- Holds ten battery cells, each 33 mm across and 61 mm long, on a satellite's upright sheet web, and leads their heat into it.
- Datum: middle of the seat on the web, x up.
- Web: M4 threads at (82, 44), (82, -32), (-82, -44) and (-82, 32).
- Nuts of a unit behind the web stand 2 mm proud, 8 mm across, at (82, -44), (82, 32), (-82, 44) and (-82, -32).
- A cover on the cells' far ends is drawn down by four M3 screws, which reach 7 mm into this part. Their places are free.
- Room: 180 by 112 mm.
- Load: the 2.2 kg pack at 20 g is 430 N, along x or square to the web.
- Vacuum, so heat leaves only by contact and radiation.
- 12 a year.

Ten round cells pack closest in rows of three, four and three. At 34.5 mm pitch the 33.4 mm pockets leave 1.1 mm between them, and the block stays at 150 by 104 mm. The pockets are 22 mm deep over a 4 mm floor, so metal surrounds the lower third of each cell and carries its heat down.

The M3 threads use the solid triangles between three cells, at (±34.5, ±10), where no extra room is needed.

Feet 4 mm thick extend the floor to 178 mm. With 430 N off the web, each end takes 215 N at 7 mm from the block: about 5 MPa. Beside each pair of screw holes, two 8.5 mm holes clear the nuts behind.

Thin walls in a solid floor suit milling from a 6061-T6 block at a dozen a year.

The model, in CadQuery:

```python
"""Battery tray."""

import math
import cadquery as cq


def sin(degrees):
    return math.sin(math.radians(degrees))


def cos(degrees):
    return math.cos(math.radians(degrees))


def corners(x, y):
    """The four points at plus and minus x and y."""
    return [(x, y), (-x, y), (-x, -y), (x, -y)]


def turned_by(points, angles):
    """The points, repeated at each angle about the origin."""
    return [(x * cos(a) - y * sin(a), x * sin(a) + y * cos(a)) for a in angles for x, y in points]


PITCH = {3: 0.5, 4: 0.7, 5: 0.8, 6: 1, 8: 1.25, 10: 1.5, 12: 1.75}
CLEAR = {3: 3.4, 4: 4.5, 5: 5.5, 6: 6.6, 8: 9, 10: 11}
UNIT, UNIT_CORNER, EAR_LENGTH, EAR, UNIT_FEET = (150, 104), 4, 178, 4, turned_by([(82, 44), (82, -32)], (0, 180))
NUT_RELIEFS, NUT_RELIEF = [(x, -y) for x, y in UNIT_FEET], 8.5  # room for the nuts of the unit behind
CELL_D = 33
CELL_PITCH = 34.5
CELL_ROW = CELL_PITCH * sin(60)
CELL_CHAIN = [(k * CELL_PITCH, -CELL_ROW) for k in (1, 0, -1)] + [(k * CELL_PITCH, 0) for k in (-1.5, -0.5, 0.5, 1.5)] + [(k * CELL_PITCH, CELL_ROW) for k in (1, 0, -1)]
TRAY_HEIGHT = 26
TIE_SCREWS = corners(CELL_PITCH, CELL_ROW / 3)


def tap(body, spots, d, depth):
    """Blind threads down from the workplane, each drilled three pitches deeper."""
    body = body.pushPoints(spots).hole(d, depth)
    return body.pushPoints(spots).hole(d - PITCH[d], depth + 3 * PITCH[d])


def slab(length, width, corner, height):
    return cq.Workplane("XY").box(length, width, height, centered=(True, True, False)).edges("|Z").fillet(corner)


def unit_body(height, width=UNIT[1]):
    """The block and the feet that all units share."""
    return (
        slab(EAR_LENGTH, width, UNIT_CORNER, EAR)
        .union(slab(*UNIT, UNIT_CORNER, height))
        .copyWorkplane(cq.Workplane("XY", origin=(0, 0, EAR)))
        .pushPoints(UNIT_FEET)
        .hole(CLEAR[4], EAR)
        .pushPoints(NUT_RELIEFS)
        .hole(NUT_RELIEF, EAR)
    )


part = (
    unit_body(TRAY_HEIGHT)
    .copyWorkplane(cq.Workplane("XY", origin=(0, 0, TRAY_HEIGHT)))
    .pushPoints(CELL_CHAIN)
    .hole(CELL_D + 0.4, TRAY_HEIGHT - EAR)  # the sleeved cells are bedded in silicone, which carries their heat
)
result = tap(part, TIE_SCREWS, 3, 10)
```
